Between the fixed cover of a vortex mixer and its orbiting platform, this part keeps drips out and stops the platform from spinning with its bearing; heights are from the cover's clamping face, an annulus 76.3 to 79.6 mm across. A ring clamps from 2.4 mm below that face, with a 74.1 mm spigot up to 5.1, and the cover's bore narrows to 76 mm at its top edge, 6.5 up. The platform has a 25 mm neck from 8.3 to 11.2 under a 27.6 mm head, with a cup's lip filling the neck above 10.2 and the cup's rim, 37.6 mm across, overhanging from 13.3 up; it circles at 2.25 mm radius at up to 2,800 rpm and sinks 1.5 mm, while fixed screw heads at 28.5 mm radius reach 3.5. It is wiped with water and ethanol, and 10,000 a year are required.

A flat membrane would have to stretch by the full 2.25 mm on every turn. I put a fold between collar and outer wall, about 8 mm wide with a floor only 0.6 mm thick, so the motion bends the rubber instead. The wall outside it is about 1 mm thick and has a ridge 52 mm across that sheds liquid outward. Silicone of 50 Shore A stands the wiping and is compression moulded; the undercuts strip by hand.

The collar's bore is 23 mm on the 25 mm neck. This 9% stretch holds it against the fold's pull and the bearing's drag. It stretches 20% for a moment when it is rolled over the head.

The bead is 3 mm high and is squeezed to 2.4 mm, or 20%. At the top edge the wall is 0.3 mm larger in radius than the cover's bore, so it presses there and leaves no slot for spills. The fold's fatigue life remains to be tested.

CAD program (CadQuery, mm):

```python
"""Skirt. The diaphragm that seals the housing and keeps the platform from spinning. Its top edge presses on the cover's bore, so that spills stay out of the joint.
z = 0 lies 26.7 mm below the cover's clamping face."""

import math

import cadquery as cq

SKIRT_R = 38
EDGE_Z = 33.2
RIDGE_R = 26
RIDGE_Z = 38.6
FOLD_R, FOLD_Z, FOLD_WALL, SKIRT_WALL = 21.9, 34.4, 0.6, 1  # the fold's floor lies under the cup's rim
CLAMP_Z, RING_TOP, BEAD_R, SQUEEZE = 26.7, 24.3, 39.9, 0.3  # the bead is squeezed from both sides, 20% in all
SPIGOT_TOP = 31.8
NECK_R = 12.5
NECK_Z = 35
LIP_Z = 36.9
COLLAR_GRIP = 1
COLLAR_R = NECK_R - COLLAR_GRIP + 2.3


def rounded(before, corner, after, radius):
    """The start, middle and end of the arc that rounds a corner."""
    u, v = (before - corner).normalized(), (after - corner).normalized()
    half = u.getAngle(v) / 2
    reach = radius / math.tan(half)
    middle = corner + (u + v).normalized() * (radius / math.sin(half) - radius)
    return corner + u * reach, middle, corner + v * reach


def turned(rows):
    """A round body from rows of (r, z) or (r, z, corner radius)."""
    points = [cq.Vector(row[0], row[1], 0) for row in rows]
    radii = [(*row, 0)[2] for row in rows]
    arcs = [rounded(points[i - 1], points[i], points[(i + 1) % len(points)], radii[i]) for i in range(len(points))]

    profile = cq.Workplane("XZ").moveTo(arcs[-1][2].x, arcs[-1][2].y)
    for (start, middle, end), radius in zip(arcs, radii):
        profile = profile.lineTo(start.x, start.y)
        if radius:
            profile = profile.threePointArc((middle.x, middle.y), (end.x, end.y))
    return profile.close().revolve(360, (0, 0, 0), (0, 1, 0))


# Drawn as moulded: on the platform's neck its inner collar is stretched and circles with it, 2.25 mm off the middle
bore, collar, low, inner = NECK_R - COLLAR_GRIP, COLLAR_R, FOLD_Z - FOLD_WALL, SKIRT_R - SKIRT_WALL
grip = [(bore, NECK_Z, 0.5), (bore, LIP_Z + 0.1, 0.5), (collar, LIP_Z + 0.1, 0.5), (collar, NECK_Z + FOLD_WALL, 0.4),
        (collar + 1.3, NECK_Z + FOLD_WALL, 1.2), (collar + 2.2, FOLD_Z, 1.2)]
face = [(FOLD_R - 0.6, FOLD_Z, 1.5), (FOLD_R, 36.9, 1.5), (RIDGE_R, RIDGE_Z, 1.5), (SKIRT_R + SQUEEZE, EDGE_Z + 0.2, 0.3)]
rim = [(SKIRT_R + SQUEEZE, EDGE_Z - 0.8), (SKIRT_R + 0.05, SPIGOT_TOP - 1), (SKIRT_R + 0.05, CLAMP_Z + SQUEEZE),
       (BEAD_R, CLAMP_Z + SQUEEZE, 1.3), (BEAD_R, RING_TOP - SQUEEZE, 1.3), (inner, RING_TOP - SQUEEZE, 1.3)]
back = [(inner, EDGE_Z - 0.3, 0.5), (RIDGE_R, RIDGE_Z - SKIRT_WALL, 1), (FOLD_R + 0.5, 36.45, 0.9), (FOLD_R - 0.1, low, 2.1),
        (collar + 1.9, low, 1.8), (collar + 1, NECK_Z, 0.6)]

result = turned(grip + face + rim + back)
```
